The last gear of a steering servo is also its output shaft. Heights are above the servo's base.

- Pinion: hardened, 13 teeth, module 0.4, 20°, shift +0.35, from 28.25 up, at 11.0 mm centres; ratio 42:13. Above 33.0 a Ø14.8 wheel turns on the pinion's axis.
- Lower bearing 5 x 11 x 3, from 26.4: inner ring on a fixed post, outer ring carried by this part.
- Upper bearing 6 x 10 x 3, from 35.5: outer ring fixed. End play 0.1 each way.
- Fixed stop faces, 1.0 mm from the axis towards the pinion, on both sides, from 5.4 mm outward and above 32.9, must end travel at ±90°.
- A sensor coupling, 4.68 x 4.08 with 1.24 corner radii, is pressed in from below, up to 33.7. At mid travel its long side lies square to the line from this axis to the pinion's.
- Cover ends at 39.6, hole Ø6.2, room round the gear Ø17.9.
- Horn: 25-tooth Ø5.9 spline, 3 mm exposed, M3 screw 5 deep.
- 1.47 N·m with 74 N sideways at 40.8; dusty.
- 30,000 a year.

Teeth, spline, stop dog and a non-round pocket would each need their own cutting operation on a bar part. At 30,000 a year one metal injection mould gives them all. The steel is 42CrMo4, hardened through to 50 HRC for the 1.47 / 0.0084 = 175 N at the teeth, and nickel-plated because the spline stays in the open.

The wheel has 42 teeth, 4.0 mm wide. A skirt under it holds the lower bearing, which brings that bearing close to the tooth force. The journal is 5.985 mm for the upper bearing, and the shoulder below it stops 0.1 mm short of the ring. Sintering can't hold such fits, so both seats are ground. A groove in the floor of the lower seat lets the wheel run out.

The dog is 2.0 mm wide, so its flank meets the stop faces at exactly 90°. The pocket is 4.6 x 4.0 mm, for 0.08 mm of press. The M3 thread goes 6 mm deep.

The model, in CadQuery:

```python
"""Output gear."""

import math
import cadquery as cq

DRAFT = 0.5
LEAD_IN = 0.3  # chamfer at the mouth of the lower bearing's seat
SHIFT, PRESSURE_ANGLE = -0.35, 20
CLOSE_BACKLASH = 0.015
MODULE, TEETH, WHEEL_Z0, WHEEL_Z1 = 0.4, 42, 28.4, 32.4
EDGE = 0.15
SPLINE_TEETH, SPLINE_D, SPLINE_ROOT_D, SPLINE_LAND = 25, 5.9, 5.2, 0.16  # the standard 25T horn spline, with an M3 horn screw
SPLINE_Z, SPLINE_TOP, SPLINE_CHAMFER = 39.4, 42.8, 0.2  # below the spline the plain journal runs through the cover
METAL_DRAFT = 0.3  # the spline is moulded in metal, not rolled
DOG_W, DOG_L, DOG_H, DOG_R, DOG_CORNER_R = 2.0, 2.4, 2.5, 6.1, 0.3  # the stop dog: 240 N on 3 mm2 of the fixed stop face at stall
HORN_THREAD_D, HORN_THREAD_L, HORN_DRILL_D, HORN_DRILL_L, HORN_MOUTH_D = 3.0, 6.0, 2.5, 7.0, 3.5
UPPER_BEARING_BORE, UPPER_BEARING_Z0 = 6.0, 35.5  # MR106ZZ
LOWER_BEARING_OUTSIDE, LOWER_BEARING_WIDTH, LOWER_BEARING_Z0 = 11.0, 3.0, 26.4  # open 685 (ISO 618/5; only the shielded one is 5 wide), in a skirt under the wheel
FLOAT = 0.1  # the output's end play each way, so that closing the case never preloads its bearings
JOURNAL_D, RING_SEAT_D = UPPER_BEARING_BORE - 0.015, LOWER_BEARING_OUTSIDE - 0.01  # g6 and N7 once plated
SHOULDER_D, SKIRT_D, RING_RELIEF_D, RING_RELIEF_H = 6.7, 13.4, 9.4, 0.2
RUN_OUT_W, RUN_OUT_DEPTH = 0.4, 0.3  # a groove in the floor of the seat, for the grinding wheel
POCKET_L, POCKET_W, POCKET_R, POCKET_TOP = 4.6, 4.0, 1.2, 33.7  # for the sensor coupling


def lean(height, angle=DRAFT):
    """How far a drafted face moves over a height."""
    return height * math.tan(math.radians(angle))


def gear_outline():
    """Involute teeth with round roots; the first tooth points along +x."""
    alpha = math.radians(PRESSURE_ANGLE)
    base = MODULE * TEETH / 2 * math.cos(alpha)
    root = MODULE * (TEETH / 2 - 1.25 + SHIFT)
    foot, top = root + 0.15 * MODULE, MODULE * (TEETH / 2 + 1 + SHIFT)
    middle = (base + top) / 2

    def half(r):
        roll = math.acos(min(base / r, 1))
        thickness = math.pi / 2 + 2 * SHIFT * math.tan(alpha) - CLOSE_BACKLASH / MODULE
        return thickness / TEETH + math.tan(alpha) - alpha - math.tan(roll) + roll

    def point(r, turn):
        return r * math.cos(turn), r * math.sin(turn)

    pitch = 2 * math.pi / TEETH
    outline = cq.Workplane("XY").moveTo(*point(foot, -half(foot)))
    for k in range(TEETH):
        turn = k * pitch
        outline = (
            outline.lineTo(*point(base, turn - half(base)))
            .threePointArc(point(middle, turn - half(middle)), point(top, turn - half(top)))
            .threePointArc(point(top, turn), point(top, turn + half(top)))
            .threePointArc(point(middle, turn + half(middle)), point(base, turn + half(base)))
            .lineTo(*point(foot, turn + half(foot)))
            .threePointArc(point(root, turn + pitch / 2), point(foot, turn + pitch - half(foot)))
        )
    return outline.close()


def spline_outline(z, inset=0.0):
    """Straight-sided teeth with a land at tip and root; inset moves every side inward."""
    pitch, land = 2 * math.pi / SPLINE_TEETH, SPLINE_LAND / SPLINE_D
    tooth = ((SPLINE_D, -land), (SPLINE_D, land), (SPLINE_ROOT_D, pitch / 2 - land / 2), (SPLINE_ROOT_D, pitch / 2 + land / 2))
    points = [cq.Vector(d / 2 * math.cos(k * pitch + turn), d / 2 * math.sin(k * pitch + turn), z)
              for k in range(SPLINE_TEETH) for d, turn in tooth]
    corners = []
    for before, point, after in zip(points[-1:] + points[:-1], points, points[1:] + points[:1]):
        a, b = (point - before).normalized(), (after - point).normalized()
        corners.append(point + cq.Vector(0, 0, 1).cross(a + b) * (inset / (1 + a.dot(b))))
    return cq.Wire.makePolygon(corners, close=True)


def turned(points):
    """A half section in XZ, revolved about Z."""
    return cq.Workplane("XZ").polyline(points).close().revolve(360, (0, 0), (0, 1))


def output_blank():
    """The output gear as moulded; z = 0 is the underside of its wheel."""
    base, face = WHEEL_Z0, WHEEL_Z1 - WHEEL_Z0
    skirt, seat, spline, top = (z - base for z in (LOWER_BEARING_Z0, UPPER_BEARING_Z0 - FLOAT, SPLINE_Z, SPLINE_TOP))
    journal, recess, floor = JOURNAL_D / 2, RING_SEAT_D / 2, skirt + LOWER_BEARING_WIDTH
    land = recess - RUN_OUT_W

    # spline, with its tips chamfered
    height, chamfered = top - spline, SPLINE_D / 2 - SPLINE_CHAMFER
    teeth = cq.Solid.makeLoft([spline_outline(spline), spline_outline(top, lean(height, METAL_DRAFT))], True)
    tips = cq.Solid.makeCone(chamfered + height, chamfered, height, pnt=cq.Vector(0, 0, spline))
    splined = cq.Workplane(obj=teeth).intersect(cq.Workplane(obj=tips))

    # skirt, shoulder and journal, the wheel, and the stop dog
    shaft = turned([(0, skirt), (SKIRT_D / 2, skirt), (SKIRT_D / 2 + lean(-skirt), 0), (SHOULDER_D / 2 + lean(seat), 0),
                    (SHOULDER_D / 2, seat), (journal, seat), (journal, spline - EDGE), (SPLINE_D / 2, spline), (0, spline)])
    wheel = gear_outline().extrude(face)
    dog = (
        cq.Workplane("XY", origin=(0, DOG_R, face))
        .placeSketch(cq.Sketch().rect(DOG_W, DOG_L).vertices().fillet(DOG_CORNER_R))
        .extrude(DOG_H)
    )

    # seat of the lower bearing, and pocket of the sensor coupling
    bearing_seat = turned([(0, skirt), (recess + LEAD_IN, skirt), (recess, skirt + LEAD_IN), (recess, floor + RUN_OUT_DEPTH),
                           (land, floor + RUN_OUT_DEPTH), (land, floor), (RING_RELIEF_D / 2, floor),
                           (RING_RELIEF_D / 2, floor + RING_RELIEF_H), (0, floor + RING_RELIEF_H)])
    pocket = (
        cq.Workplane("XY")
        .placeSketch(cq.Sketch().rect(POCKET_L, POCKET_W).vertices().fillet(POCKET_R))
        .extrude(POCKET_TOP - base)
    )
    return shaft.union(splined).union(wheel).union(dog).cut(bearing_seat).cut(pocket)


def make_output_gear():
    end = (0, 0, SPLINE_TOP - WHEEL_Z0)
    return (
        output_blank()
        .faces(">Z").workplane(origin=end)
        .cskHole(HORN_THREAD_D, HORN_MOUTH_D, 90, HORN_THREAD_L)
        .faces(">Z").workplane(origin=end)
        .hole(HORN_DRILL_D, HORN_DRILL_L)
    )


result = make_output_gear()
```
